- Eight of these hang a spacecraft's equipment deck from the top of its central tube. Eight a year.
- Datum: the craft's axis, with heights from the separation plane.
- Upper end: the tube, 300 mm outside radius, 4.76 mm wall, aluminium; its top edge is at 772 mm. For each strut the wall has a slot 13 mm wide and 20.3 mm high, centred at 739 mm.
- Lower end: the deck's upper face at 140 mm. Two M6 screws come up through the deck at radii of 541 and 571 mm, and reach 14.5 mm into the strut.
- Leave 1 mm over the deck for levelling.
- A ring on the deck begins at 588 mm radius; stay inside it.
- Load: 2.8 kN of pull at launch, which may reverse as the deck vibrates.

A pull of 2.8 kN needs little metal; the reversal is what sizes the bar. At 25 x 12.7 mm it sees 8.8 MPa in tension. Over its 623 mm length, taken as pinned, it buckles at about 7.5 kN, 2.7 times the load.

The whole strut is one flat profile, laser-cut from 12.7 mm 6061-T6 plate, so there are no joints between bar and ends. The head is 50 mm high where it is welded to the tube, and a 20 mm tab in a slot of the wall sets its height.

The foot is a block 56 mm long and 24 mm high. That gives 17 mm of M6 thread for screws that reach 14.5, and it ends at 584 mm, 4 mm inside the ring. Its underside stands 1 mm over the deck, for peel shims. Fillets of 6 mm ease the corners where the bar meets the foot. The threads are cut after welding, so that they match the deck.

The part in build123d (millimetres):

```python
"""Deck strut."""

import math
from functools import cache
from typing import NamedTuple
from build123d import *

SHELL = 4.76
SHIM = 1
TUBE_R = 300
TAB_H = 20
STRUT_T, STRUT_W, STRUT_TOP_Z, STRUT_HEAD_L, STRUT_HEAD_H, STRUT_FILLET = 12.7, 25, 739, 26, 50, 6
STRUT_FOOT_R, STRUT_FOOT_L, STRUT_FOOT_H, STRUT_SCREW_X = 556, 56, 24, 15
DECK_Z = 140  # top of the lower deck
COARSE = {3: 0.5, 4: 0.7, 5: 0.8, 6: 1, 8: 1.25}


def facing(point, normal):
    return Plane(origin=point, z_dir=normal).location


class Drilling(NamedTuple):
    """A drilled hole: its mouth, its way in, the drill and its full depth, and what follows the drill."""
    at: tuple
    along: tuple
    d: float
    depth: float
    tap: float = 0
    tap_depth: float = 0
    pitch: float = 0
    sink: float = 0
    ream: float = 0


def tapped(point, along, size, depth, pitch=None):
    pitch = pitch or COARSE[size]
    return Drilling(tuple(point), along, round(size - pitch, 1), depth + 2.5 * pitch, size, depth, pitch)


def turned(outline):
    """The solid that an outline of (radius, z) sweeps about z."""
    with BuildPart() as body:
        with BuildSketch(Plane.XZ):
            Polygon(*outline, align=None)
        revolve(axis=Axis.Z)
    return body.part


@cache
def drill_shape(d, depth, tap, tap_depth, sink, ream):
    r, mouth = (ream or d) / 2, []
    if tap:
        mouth = [(tap / 2, 0), (tap / 2, tap_depth), (r, tap_depth)]
    elif sink:
        mouth = [(sink / 2, 0), (r, sink / 2 - r)]
    return turned([(0, 0), *(mouth or [(r, 0)]), (r, depth), (0, depth + r * math.tan(math.radians(31)))])


def drill(holes):
    """Cuts the holes into the part that is being built."""
    for d in sorted({h.d for h in holes}):
        add([facing(h.at, h.along) * drill_shape(h.d, h.depth, h.tap, h.tap_depth, h.sink, h.ream) for h in holes if h.d == d], mode=Mode.SUBTRACT)


def inside_corners(sketch, *points):
    return [sketch.vertices().sort_by_distance((*p, 0))[0] for p in points]


STRUT_HOLES = [tapped((STRUT_FOOT_R + x, DECK_Z + SHIM, STRUT_T / 2), (0, 1, 0), 6, 17) for x in (-STRUT_SCREW_X, STRUT_SCREW_X)]


@cache
def make_strut_plate():
    """x is the distance from the spin axis, y the height in the craft."""
    head, foot = Vector(TUBE_R + STRUT_HEAD_L / 2, STRUT_TOP_Z - STRUT_HEAD_H / 4), Vector(STRUT_FOOT_R, DECK_Z + SHIM + STRUT_FOOT_H / 2)
    with BuildPart() as strut:
        with BuildSketch() as outline:
            with Locations((TUBE_R, STRUT_TOP_Z)):
                Rectangle(STRUT_HEAD_L, STRUT_HEAD_H, align=(Align.MIN, Align.CENTER))
            with Locations(foot):
                Rectangle(STRUT_FOOT_L, STRUT_FOOT_H)
            with Locations((head + foot) / 2):
                Rectangle((foot - head).length, STRUT_W, rotation=math.degrees(math.atan2(*tuple(foot - head)[1::-1])))
            fillet(inside_corners(outline, *((foot.X + x, foot.Y + STRUT_FOOT_H / 2) for x in (-0.75 * STRUT_W, 0.25 * STRUT_W))), STRUT_FILLET)
            with Locations((TUBE_R, STRUT_TOP_Z)):
                Rectangle(SHELL, TAB_H, align=(Align.MAX, Align.CENTER))
        extrude(amount=STRUT_T)
    return strut.part


@cache
def make_deck_strut():
    """Eight of them hang the lower deck, just inside the ring on it, from the top of the load tube. At launch, 10 g along the axis, each pulls
    2.8 kN; the deck then sags 0.6 mm under 35 MPa, and its first mode lies near 60 Hz."""
    with BuildPart() as strut:
        add(make_strut_plate())
        drill(STRUT_HOLES)
    return strut.part


result = make_deck_strut()
```
